- A long control rod runs beside a model helicopter's tail boom. This part steadies it so that it cannot bow far under push.
- The boom is a carbon tube, 8 mm outside, and must not be drilled.
- The rod is 1.4 mm wire. It slides about 6 mm each way.
- Two are used per machine. At the front one the rod passes 12.4 mm from the boom's axis, at the rear one 14.8 mm. One design should serve both.
- As its ends swing, the rod also shifts up to 0.8 mm sideways and 0.6 mm outward. It must not be pinched.
- Side load is under 1 N. It runs dry, outdoors.
- 2,000 a year.

Two rod positions and one design lead to a slot instead of a round eye. The slot is 3.4 mm wide and 6.8 mm long, pointing away from the boom. The rod's centre can lie anywhere from 10.8 to 16.2 mm from the boom's axis, which covers both places and the outward shift. Sideways it has 1 mm each way against the 0.8 mm it needs. The price is that the rod can bow 1.4 to 4 mm along the slot before an end stops it.

The ring slides over the boom with a bore of 8.1 mm and is glued, so the tube stays undrilled. Its wall is 1.15 mm, and a 2.6 mm web joins it to the slot. All of it is 3.6 mm long along the boom.

PA6 lets the steel wire slide dry. The whole outline is drawn along one direction, so at 2,000 a year it drops out of a simple two-part mould without slides.

CAD program (CadQuery, mm):

```python
"""Rod guide."""

import cadquery as cq

BOOM_D = 8

guide = (
    cq.Workplane("XY")
    .circle(5.2)
    .extrude(1.8, both=True)
    .union(cq.Workplane("XY").center(13.5, 0).slot2D(8.8, 5.4).extrude(1.8, both=True))
    .union(cq.Workplane("XY").center(7, 0).box(6, 2.6, 3.6))
    .cut(cq.Workplane("XY").center(13.5, 0).slot2D(6.8, 3.4).extrude(2, both=True))
    .cut(cq.Workplane("XY").circle((BOOM_D + 0.1) / 2).extrude(2, both=True))
)

result = guide
```
